Crews swap the battery of a survey boat at the bank, with wet hands. This part is the open-topped tub that holds its cells.

- Contents: a stack of pouch cells 120 mm long, 180 mm wide and 130 mm high, on a 3 mm pad. When new, its middle lies 9 mm aft of the tub's. Tabs stand 24 mm above the cells. The stack grows 12 mm forward in its life and must not press on the end wall. Foam fills the gaps.
- The battery weighs about 7 kg and is lifted by a handle on its lid, with feet 58 mm fore and aft of the middle; allow 3 g.
- It passes a hatchway of 194 x 240 mm, with corners of R34 aft and R50 forward.
- From its seat to the closed hatch there are 201 mm. Gasket, lid and handle take 36 mm of that.
- The seat follows the tub's outline and must accept it one way round only.
- The lid seals on a flat gasket. Its 2.9 mm tapping screws pass through the tub's flange into an ABS frame, 6 mm thick, that is glued under the flange and stiffens it.
- The plastic must resist flame.
- 150 a year.

A deep tub with one open side suits thermoforming over a plug. Flame-retardant ABS V0 meets the fire need.

The mouth is 162 x 208 mm and the depth 162 mm. A flange of 10 mm all round takes the gasket and makes 182 x 228 mm, which leaves 6 mm on each side in the hatchway. Ten holes in it spread the lift of the lid: at 3 g, 206 N is about 21 N a screw on average. The middle screw at each end is nearest to a foot of the handle and takes more, at worst half the lift, 103 N. It pulls 5.5 mm outside the wall. Even if the frame spread that over only 30 mm of the 2 mm flange, it would bend with 28 MPa, against about 40 MPa that ABS bears.

The sides lean by 3 degrees so that the tub leaves its plug. It is therefore tightest near the floor. There the inside is still about 141 x 187 mm, against 132 x 180 mm for the swollen stack. As the stack sits aft, its swollen front stays about 8 mm from the end wall and 2 mm from the rounded corners.

The aft corners are R16 and the forward ones R24. Turned round, the sharper corners foul the seat, so the battery goes in one way only. Walls are 2 mm and the floor 2.2 mm, with R5 outside at its edge.

The mouth's inner edge has R3 and the corner under the flange R1, so that the sheet goes round the bend at its full 2 mm. A formed sheet can't take sharp corners there, and they would notch the flange where the lift bends it. Along the sides, the R3 leaves the gasket about 9 mm of flat flange, 3 mm of it inside the screw holes. The frame's opening is 1 mm larger than the mouth all round, and so clears the R1.

CAD program (CadQuery, mm):

```python
"""Battery case."""

import cadquery as cq

CASE_L, CASE_W, CASE_H, CASE_R, CASE_WALL, CASE_FLOOR, CASE_DRAFT = 162, 208, 162, (16, 24), 2, 2.2, 3  # rounder forward than aft, so that it seats one way round only
FLANGE_R = (28, 44)  # the flange's corners, aft and forward, run 6 inside those of the hatchway
CASE_FLANGE = 10
MOUTH_R = 3  # inside, where the walls turn out into the flange; under the flange it is less by the wall
PACK_SCREWS = [*((i * (CASE_L + CASE_FLANGE + 1) / 2, y) for i in (-1, 1) for y in (-68, 0, 68)), *((x, j * (CASE_W + CASE_FLANGE + 1) / 2) for j in (-1, 1) for x in (-38, 24))]
CLEAR = {3: 3.4, 4: 4.5, 5: 5.5}


def pack_outline(grow, radii):
    """The battery case's mouth, grown all round, with its corner radii aft and forward."""
    aft, forward = radii
    return (
        cq.Sketch()
        .rect(CASE_L + 2 * grow, CASE_W + 2 * grow)
        .vertices("<X")
        .fillet(aft)
        .reset()
        .vertices(">X")
        .fillet(forward)
        .reset()
    )


def case_body(depth, floor):
    """Drawn at the mouth and extruded down to the floor."""
    return (
        cq.Workplane(cq.Plane((0, 0, CASE_H), (1, 0, 0), (0, 0, -1)))
        .placeSketch(pack_outline(-depth, [r - depth for r in CASE_R]))
        .extrude(CASE_H - floor, taper=CASE_DRAFT)
        .faces("<Z")
        .edges()
        .fillet(5 - depth)
    )


flange = (
    cq.Workplane("XY", origin=(0, 0, CASE_H - CASE_WALL))
    .placeSketch(pack_outline(CASE_FLANGE, FLANGE_R))
    .extrude(CASE_WALL)
)

case = case_body(0, 0).union(flange).cut(case_body(CASE_WALL, CASE_FLOOR))

for k, radius in ((-1, MOUTH_R), (-2, MOUTH_R - CASE_WALL)):  # the flange's top and its underside
    face = case.faces("|Z").faces(f">Z[{k}]").val()
    case = case.newObject(face.innerWires()[0].Edges()).fillet(radius)

result = (
    case.copyWorkplane(cq.Workplane("XY", origin=(0, 0, CASE_H)))
    .pushPoints(PACK_SCREWS)
    .hole(CLEAR[3])
)
```
